- The upright of a removable boarding handle on a dock.
- Datum: upper end of its guide, a fixed sleeve 152.4 mm long with a 51.56 mm square bore. Two bore corners are R5.6; the other two are 25° slopes that must bear on this part's rounded corners.
- A screw with a 10.3 mm flat tip presses on one side, 76 mm below the datum, with 6.2 kN. Any of the four sides may face it.
- On top: a 6061-T6 handhold with a flat underside 44 mm wide, at least 1,000 mm above the datum while the foot still shows 20 mm below the sleeve.
- Load: 890 N level, 1,067 mm above the datum and up to 241 mm off this part's axis.
- Mass: up to 2.8 kg.
- Left in water and frost; must drain.
- Yearly need: 2,000.

Bending at the sleeve decides the section: 890 × 1.0668 = 949 N m. A 50.8 mm square tube with a 4 mm wall has a modulus of about 9,900 mm³, so it sees 96 MPa, 0.4 of the yield of 6061-T6. It weighs 2.3 kg.

One constant section suits extrusion and a square saw cut at each end. The 1,219 mm length leaves 25 mm below the sleeve with the handhold 1,041 mm above it.

Corners of R6.35 clear the sleeve's R5.6 and give its slopes a round surface to bear on. The wall is even on all four sides, so each can spring under the screw and keep the clamp tight. Two opposite faces carry three grooves each, 1.6 mm wide and 0.8 mm deep; the screw's tip bridges the middle one and bears on both sides of it. The open foot drains.

The model, in OpenSCAD:

```openscad
// Post. Its foot lies on z = 0 and its top is up; the datum, the sleeve's upper end, is at z = 177.8 mm.

$fn = 96;

INCH = 25.4;
POST_W = 2 * INCH;
POST_L = 48 * INCH;
POST_R = INCH / 4;
POST_WALL = 5 / 32 * INCH;  // springs under the screw's tip, on any of the four faces, and keeps the clamp tight
GROOVES = 3;  // on each of two opposite faces
GROOVE_PITCH = INCH / 2;
GROOVE_D = 1.6;

bore = POST_W - 2 * POST_WALL;

module rounded_square(width, r) {
    offset(r = r)
        square(width - 2 * r, center = true);
}

module grooves() {
    for (x = [-POST_W / 2, POST_W / 2], i = [0 : GROOVES - 1])
        translate([x, (i - (GROOVES - 1) / 2) * GROOVE_PITCH])
            circle(d = GROOVE_D);
}

linear_extrude(height = POST_L)
    difference() {
        rounded_square(POST_W, POST_R);
        rounded_square(bore, POST_R - POST_WALL);
        grooves();
    }
```
